A 22 kW motor's cables meet in this box, which stands on the flat top of the fan's hood. Datum: the middle of that top, above the fan's mounting face. F is forward, R rearward, in mm; right is as seen from the front.

- Hood: flat 136 to 140 wide; four M6 threads, 50 either side, at F13 and F38; window 78 × 37 at F27.
- Through it rise the leads, from a 64 × 24 slot in a face 23 below the hood's top; a soft bush on that face is to be pressed to 4 thick.
- On the right: supply fitting G1 1/4 (44 hole) at R41, height 84; two M16 glands at F28 and F58, height 98.
- From below: the fan's M12 gland, 36 right, R54.
- Inside: a block of three M8 studs, 84 × 62 × 48 high with its ears; a five-way block, 82 × 18 × 20; two M8 earth screws and one M4.
- On top: a sheet lid with a 3 mm foam gasket, to be pressed to 2; four M5 screws, 84 either side, at F83 and R73.
- Room: F110 to R95, 270 wide, 150 high; the fan rises to 10 below the datum.
- IP44, cable pull. 1,200 a year.

The box needs deep walls, many bosses and a throat in one tight piece. That makes it a gravity die casting in A356, with 1.5° of draft and 4 mm walls.

A narrow neck stands on the hood, with four M6 screws inside it. Above the neck the box widens to 244 × 174 mm and reaches back over the fan, which can still be drawn out underneath.

A throat runs 19 mm down through the hood: 23 less the 4 mm left for the bush. Screwing the box down presses the bush, so the lead seal needs no fixing of its own.

The stud block sits on bosses at height 50, which puts its terminals nearly level with the supply entry, so stiff cores need no sharp bend. The small terminals lie in a shallower bay in front.

The entry wall is 9 mm thick, because the drafted wall is milled flat outside for the fitting and inside for its locknut; 4.5 mm remain there. Four stops stand 2 mm above the rim and set the lid's height.

The part in build123d (millimetres):

```python
"""Terminal box.

The origin lies on the hood's top, 5 mm forward of the brief's datum; x runs to the right, y rearward and z up.
Stations count rearward from the motor's flange face, and the datum is at 470. HOOD_TOP, LEAD_PAD_TOP and ENTRY_HEIGHT count from the motor's axis.
"""

import math
from functools import cache
from build123d import *

ALLOY_STOCK = 1.5
IRON_DRAFT, ALLOY_DRAFT = 1.2, 1.5  # degrees
ALLOY_FILLET = 2
WINDOW_AT, WINDOW_L, WINDOW_W = 443, 64, 24  # it passes the leads with their lugs on
LEAD_PAD_TOP = 98
EARTH_THREAD, EARTH_BOSS_R, BOSS_SPOT_D = 16, 8, 18
HOOD_AT = 414
HOOD_L = 56
HOOD_ACROSS = 242
HOOD_TOP = HOOD_ACROSS / 2
FAN_AT = HOOD_AT + HOOD_L
BOX_AT = HOOD_TOP
BOX_NECK_W, BOX_NECK_H, BOX_NECK_AT = 137, 22, 416
BOX_W, BOX_L, BOX_MIDDLE, BOX_H, BOX_WALL, BOX_CORNER = 244, 174, 465, 122, 4, 9
BOX_NECK_T, BAY_UNDERSIDE, ENTRY_WALL = 7, 45, 9
BOX_SCREW_X = 50
BOX_SCREW_AT = (432, 457)
BOX_SCREW_SEAT = 6
BOX_SPOT_D = 13
LID_STOP_H = 2
LID_STOP_D = 9
LID_SCREW_X, LID_SCREW_Y, COLUMN_W, LID_THREAD = 84, 78, 14, 12
ENTRY_D, ENTRY_AT, ENTRY_HEIGHT = 44, 511, 205  # for a G1 1/4 gland or conduit fitting
ENTRY_SEAT, ENTRY_SPOT_D, NUT_SEAT, NUT_SEAT_L, NUT_SEAT_FLOOR, NUT_SEAT_ROUND = 119, 58, 114.5, 50, 57, 9  # its flats outside and inside
SMALL_ENTRIES_AT, SMALL_ENTRY_Z, SMALL_ENTRY_D, SMALL_SPOT_D = (412, 442), 98, 16, 24  # M16 x 1.5, for the fan's supply and the protector's cable
BLOCK_SEAT, BAY_SEAT, BOSS_R = 50, 70, 5.5  # the bosses that carry the terminals in the tub and in the bay
POWER_X = -20
POWER_AT = 502
STUD_PITCH = 27
POWER_EAR = 24
SIGNAL_X = -30
SIGNAL_AT = 400
SIGNAL_SCREW_X = 36
EARTH, BOND, FAN_EARTH, GLAND = (82, 442), (72, 408), (36, 396), (36, 524)  # across and station
GLAND_THREAD, GLAND_BOSS_R = 8, 10
BUSH_SQUEEZED = 4
THROAT_L = BOX_AT - LEAD_PAD_TOP - BUSH_SQUEEZED  # the box's throat reaches through the hood and presses the bush onto the face with the leads' slot
METRIC = {3: (0.5, 3.4), 4: (0.7, 4.5), 5: (0.8, 5.5), 6: (1, 6.6), 8: (1.25, 9), 10: (1.5, 11), 12: (1.75, 13.5)}
LOW, HIGH = (Align.CENTER, Align.CENTER, Align.MIN), (Align.CENTER, Align.CENTER, Align.MAX)


def lean(length, degrees=IRON_DRAFT):
    """What a drafted face loses over that length."""
    return length * math.tan(math.radians(degrees))


def outline(points, plane=Plane.XY):
    """A face through the points (u, v), or (u, v, radius of that corner)."""
    corners = [p[:2] for p in points]
    if sum(a[0] * b[1] - a[1] * b[0] for a, b in zip(corners, corners[1:] + corners[:1])) < 0:
        corners.reverse()
    with BuildSketch(plane) as sketch:
        Polygon(*corners, align=None)
        for u, v, radius in (p for p in points if len(p) == 3):
            fillet(sketch.vertices().sort_by_distance((u, v, 0))[0], radius)
    return sketch.sketch


def half_section(points):
    """The section (radius, z) of a turned shape."""
    return outline(points, Plane.XZ)


def drill_depth(d, depth):
    """A blind thread is drilled three pitches deeper."""
    return depth + 3 * METRIC[d][0]


def tapped(d, depth):
    """A blind tapped hole from z = 0 down, with the drill's run-on and point."""
    core, floor = (d - METRIC[d][0]) / 2, drill_depth(d, depth)
    with BuildPart() as hole:
        revolve(half_section([(0, 1), (d / 2, 1), (d / 2, -depth), (core, -depth), (core, -floor), (0, -floor - 0.6 * core)]), Axis.Z)
    return hole.part


def clearance(d):
    return METRIC[d][1] / 2


BOX_SCREWS = [(side * BOX_SCREW_X, station) for station in BOX_SCREW_AT for side in (-1, 1)]
LID_SCREWS = [(a * LID_SCREW_X, b * LID_SCREW_Y) for a, b in ((1, 1), (-1, 1), (-1, -1), (1, -1))]


def pocket(floor, height):
    """The room that a die's core leaves: rounded at its floor, and opening with draft toward +z, or with a negative height toward -z."""
    with BuildPart() as room:
        extrude(floor, amount=abs(height), dir=(0, 0, height), taper=-ALLOY_DRAFT)
        fillet(room.edges().group_by(Axis.Z)[0 if height > 0 else -1], ALLOY_FILLET)
    return room.part


def in_box(x, station):
    """A place in the terminal box, whose origin is under its middle, with y to the rear and z up."""
    return x, station - BOX_MIDDLE


BOX_FLOOR, BAY_FLOOR, LID_AT = BOX_NECK_H + BOX_WALL, BAY_UNDERSIDE + BOX_WALL, BOX_H + LID_STOP_H
NECK = (BOX_NECK_W + 2 * lean(BOX_H, ALLOY_DRAFT), BOX_NECK_AT, FAN_AT + lean(BOX_H, ALLOY_DRAFT), BOX_CORNER + 2, BOX_WALL)
TUB = (BOX_W, BOX_NECK_AT, BOX_MIDDLE + BOX_L / 2, BOX_CORNER, ENTRY_WALL)
BAY = (BOX_W, BOX_MIDDLE - BOX_L / 2, WINDOW_AT, BOX_CORNER, ENTRY_WALL)
BOX_FIXINGS, THROAT = [in_box(*p) for p in BOX_SCREWS], in_box(0, WINDOW_AT)
THROAT_FOOT = 1.5  # the milled seat keeps this far from the throat's outline
POWER_SCREWS = [in_box(POWER_X - side * POWER_EAR, POWER_AT + side * STUD_PITCH / 2) for side in (-1, 1)]
SIGNAL_SCREWS = [in_box(SIGNAL_X + side * SIGNAL_SCREW_X, SIGNAL_AT) for side in (-1, 1)]
BOX_BOSSES = [(5, 10, BOSS_R, BOX_FLOOR, BLOCK_SEAT, POWER_SCREWS), (8, EARTH_THREAD, EARTH_BOSS_R, BOX_FLOOR, BLOCK_SEAT, [in_box(*EARTH)]),
              (4, 9, BOSS_R, BAY_FLOOR, BAY_SEAT, [*SIGNAL_SCREWS, in_box(*FAN_EARTH)]), (8, EARTH_THREAD, EARTH_BOSS_R, BAY_FLOOR, BAY_SEAT, [in_box(*BOND)])]
ENTRY_PLANE = Plane((*in_box(ENTRY_SEAT, ENTRY_AT), ENTRY_HEIGHT - BOX_AT), x_dir=(0, 1, 0), z_dir=(1, 0, 0))
SMALL_ENTRY_PLANES = [Plane((*in_box(ENTRY_SEAT, station), SMALL_ENTRY_Z), x_dir=(0, 1, 0), z_dir=(1, 0, 0)) for station in SMALL_ENTRIES_AT]


def box_outline(part, z, depth=0):
    """The section of a part of the box: outside, or at depth 1 inside its walls."""
    width, front, rear, radius, entry_wall = part
    inset, extra = depth * BOX_WALL + lean(BOX_H - z, ALLOY_DRAFT), depth * (entry_wall - BOX_WALL)
    with BuildSketch(Plane.XY.offset(z)) as sketch:
        with Locations(in_box(-extra / 2, (front + rear) / 2)):
            RectangleRounded(width - 2 * inset - extra, rear - front - 2 * inset, radius - inset)
    return sketch.sketch


def throat_outline(z, wall=0):
    with BuildSketch(Plane.XY.offset(z)) as sketch:
        with Locations(THROAT):
            SlotOverall(WINDOW_L + 2 * wall, WINDOW_W + 2 * wall)
    return sketch.sketch


@cache
def box_casting():
    stock, top = ALLOY_STOCK, LID_AT + ALLOY_STOCK
    with BuildPart() as room:
        add(pocket(box_outline(TUB, BOX_FLOOR, 1), top - BOX_FLOOR))
        add(pocket(box_outline(BAY, BAY_FLOOR, 1), top - BAY_FLOOR))
        # Columns for the lid's screws
        with BuildSketch(Plane.XY.offset(top)):
            with GridLocations(2 * LID_SCREW_X, 2 * LID_SCREW_Y + COLUMN_W, 2, 2):
                RectangleRounded(COLUMN_W, 2 * COLUMN_W, 5.5)
        extrude(amount=BOX_FLOOR - top - 1, taper=-ALLOY_DRAFT, mode=Mode.SUBTRACT)
    with BuildPart() as casting:
        for part, low, high in ((TUB, BOX_NECK_H, top), (BAY, BAY_UNDERSIDE, top), (NECK, -stock, BOX_NECK_H)):
            extrude(box_outline(part, low), amount=high - low, taper=-ALLOY_DRAFT)
        add(room.part, mode=Mode.SUBTRACT)
        add(pocket(box_outline(NECK, BOX_NECK_T, 1), BOX_FLOOR - BOX_NECK_T + ALLOY_FILLET + 1), mode=Mode.SUBTRACT)
        # The throat, with a round edge where the leads leave it
        extrude(throat_outline(-THROAT_L - stock, BOX_WALL), amount=THROAT_L + 1, taper=-ALLOY_DRAFT)
        extrude(throat_outline(-THROAT_L - stock), amount=THROAT_L + stock + BOX_NECK_T + 1, taper=-ALLOY_DRAFT, mode=Mode.SUBTRACT)
        neck_floor = casting.faces().filter_by(Plane.XY).filter_by_position(Axis.Z, BOX_NECK_T - 0.1, BOX_NECK_T + 0.1)[0]
        fillet(neck_floor.inner_wires()[0].edges(), 3)
        # Bosses for the terminals, the earth screws and the fan's gland
        for _, _, radius, floor, seat, places in BOX_BOSSES:
            with Locations(*[(x, y, floor - 1) for x, y in places]):
                Cone(radius + 0.7, radius, seat + stock - floor + 1, align=LOW)
        with Locations((*in_box(*GLAND), BOX_FLOOR - 1)):
            Cone(GLAND_BOSS_R + 0.3, GLAND_BOSS_R, GLAND_THREAD - BOX_WALL + 1, align=LOW)
    return casting.part


with BuildPart() as box:
    add(box_casting())
    split(bisect_by=Plane.XY.offset(-THROAT_L), keep=Keep.TOP)
    split(bisect_by=Plane.XY.offset(BOX_H), keep=Keep.BOTTOM)
    extrude(box_outline(TUB, 0) - throat_outline(0, BOX_WALL + THROAT_FOOT), amount=2 * ALLOY_STOCK, dir=(0, 0, -1), mode=Mode.SUBTRACT)
    for d, depth, _, _, seat, places in BOX_BOSSES:
        thread = tapped(d, depth)
        with Locations(*[(x, y, seat) for x, y in places]):
            Cylinder(BOSS_SPOT_D / 2, 3, align=LOW, mode=Mode.SUBTRACT)
            add(thread, mode=Mode.SUBTRACT)
    thread = tapped(5, LID_THREAD)
    with Locations(*[(x, y, LID_AT) for x, y in LID_SCREWS]):
        Cylinder(LID_STOP_D / 2, LID_STOP_H, align=HIGH)
        add(thread, mode=Mode.SUBTRACT)
    with Locations(*[(x, y, BOX_SCREW_SEAT) for x, y in BOX_FIXINGS]):
        Cylinder(BOX_SPOT_D / 2, 3, align=LOW, mode=Mode.SUBTRACT)
        Hole(clearance(6), BOX_SCREW_SEAT + 1)
    with Locations((*in_box(*GLAND), BOX_NECK_H)):
        Hole(12 / 2, GLAND_THREAD + 1)  # M12 x 1.5 for the fan cable's gland
    # The entries, with flat seats for the glands and the locknut
    for planes, d, spot_d in (([ENTRY_PLANE], ENTRY_D, ENTRY_SPOT_D), (SMALL_ENTRY_PLANES, SMALL_ENTRY_D, SMALL_SPOT_D)):
        with Locations(*planes):
            Cylinder(spot_d / 2, 4, align=LOW, mode=Mode.SUBTRACT)
            Hole(d / 2, ENTRY_WALL + 1)
    with BuildSketch(Plane.XY.offset(NUT_SEAT_FLOOR)):
        with Locations(in_box(NUT_SEAT - NUT_SEAT_ROUND, ENTRY_AT)):
            SlotCenterToCenter(NUT_SEAT_L, 2 * NUT_SEAT_ROUND, rotation=90)
    extrude(amount=BOX_H - NUT_SEAT_FLOOR, mode=Mode.SUBTRACT)

result = box.part
```
